Turned by a knob with up to 3 N m, this screw drives a slide forward with 1.5 kN, and 2 kN when forced, moving 0.25 to 0.5 mm per quarter turn and holding its setting. From the face that pushes the slide's 2 mm thrust washer (bore 10.5 mm), it passes a wall with a 10.2 mm bore from 2 to 7 mm, must not move more than 1 mm along it, and has a room 15 mm across and 4 mm long behind it; then come an 11 mm trough and, from 142.5 to 158 mm, a seat 8.2 mm across for the tip. A half nut 21 mm long, its thread made to suit, is pressed in sideways by 16 N, works anywhere from 35.5 to 141.5 mm, is held by friction of 0.12 on its track, and must skip when the slide is pushed forward by hand; the knob's bore is 10 mm, 14.5 mm long, and 10,000 screws are needed a year.

A half nut can be pushed off its screw, and that settles the thread: a 10 x 1.5 buttress. Its 5° flank spreads the nut with 2000 x tan 5° = 175 N at most, against 240 N of friction. The 45° back flank lets it skip. A quarter turn feeds 0.375 mm, and the 3° lead angle locks itself.

Steel C45 is cold headed, which forms the 16 mm collar without turning it from thick bar. The thread is then turned, with a 3 mm relief at its start and a centre in the tip, and the screw is zinc plated.

A groove for a retaining clip, 7.5 mm from the collar's face, keeps the screw in its wall. It is the weakest section, 7 mm across: 2000 / 38.5 = 52 MPa of tension. The knob's 3 N m adds at most 3000 / 67.3 = 45 MPa of shear. Together they make √(52² + 3 x 45²) = 94 MPa, and C45 yields above 300 MPa. The 8 mm tip runs in the far seat.

Behind the collar, a 14 mm spigot has a rolled knurl that bites into the knob.

The part in FreeCAD (millimetres):

```python
"""Feed screw."""

import math
import FreeCAD as App
import Part
from FreeCAD import Vector

SCREW_D = 10
PITCH = 1.5
COLLAR_D, COLLAR_T, SPIGOT_D, SPIGOT_END = 16, 3, 10.02, -17  # the spigot's rolled knurl stands 0.15 proud and bites into the knob
THREAD_FROM, THREAD_TO, RELIEF_W, TIP_D, TIP_END, CENTRE_D = 34, 141.5, 3, 8, 152, 3
CORE_D, ROOT_W, LOAD_FLANK, BACK_FLANK = 8.2, 0.3, 5, 45  # 10 x 1.5 buttress, right-handed
CLIP_Z, CLIP_GROOVE_D, CLIP_GROOVE_W = 7.5, 7, 1  # DIN 6799 7


def tan(degrees):
    return math.tan(math.radians(degrees))


def rectangle(u0, u1, v0, v1):
    return [(u0, v0), (u1, v0), (u1, v1), (u0, v1)]


def profile(points):
    """A flat face from (radius, z) points."""
    return Part.Face(Part.makePolygon([Vector(r, 0, z) for r, z in points + points[:1]]))


def turned(points):
    """A profile of (radius, z) turned about Z."""
    return profile(points).revolve(Vector(0, 0, 0), Vector(0, 0, 1), 360)


def thread(z0, z1, foot, start=0):
    """Turns of a buttress section along Z. On the core its load flank begins at start and its back flank at foot."""
    core, high = CORE_D / 2, (SCREW_D - CORE_D) / 2 + 0.05
    section = [(core, start), (core + high, start + high * tan(LOAD_FLANK)), (core + high, foot - high * tan(BACK_FLANK)), (core, foot)]
    first, last = math.floor(z0 / PITCH) - 1, math.ceil(z1 / PITCH) + 1

    # one turn of the section's sides, repeated and closed by a flat face at each end
    helices = [Part.makeHelix(PITCH, PITCH, r).translated(Vector(0, 0, z)).Edges[0] for r, z in section]
    sides = [Part.makeRuledSurface(a, b).Faces[0] for a, b in zip(helices, helices[1:] + helices[:1])]
    end = profile(section)
    faces = [side.translated(Vector(0, 0, k * PITCH)) for k in range(first, last) for side in sides]
    faces += [end.translated(Vector(0, 0, k * PITCH)) for k in (first, last)]
    skin = Part.Compound(faces)
    skin.sewShape()
    return Part.Solid(skin.Shells[0])


def screw_blank():
    """The outline of the headed blank, with a centre in its tip."""
    r, tip = SCREW_D / 2, TIP_D / 2
    return [(0, SPIGOT_END), (SPIGOT_D / 2 - 0.6, SPIGOT_END), (SPIGOT_D / 2, SPIGOT_END + 1), (SPIGOT_D / 2, -COLLAR_T),
            (COLLAR_D / 2, -COLLAR_T), (COLLAR_D / 2, 0), (r, 0), (r, THREAD_TO - 1), (tip, THREAD_TO), (tip, TIP_END - 1),
            (tip - 0.6, TIP_END), (CENTRE_D / 2, TIP_END), (0, TIP_END - CENTRE_D / 2 / tan(30))]


result = (
    turned(screw_blank())
    .cut(turned(rectangle(CLIP_GROOVE_D / 2, SCREW_D, CLIP_Z, CLIP_Z + CLIP_GROOVE_W)))
    .cut(turned(rectangle(TIP_D / 2, SCREW_D, THREAD_FROM - RELIEF_W, THREAD_FROM)))
    .cut(thread(THREAD_FROM + PITCH, THREAD_TO, -ROOT_W))
)
Part.show(result)
```
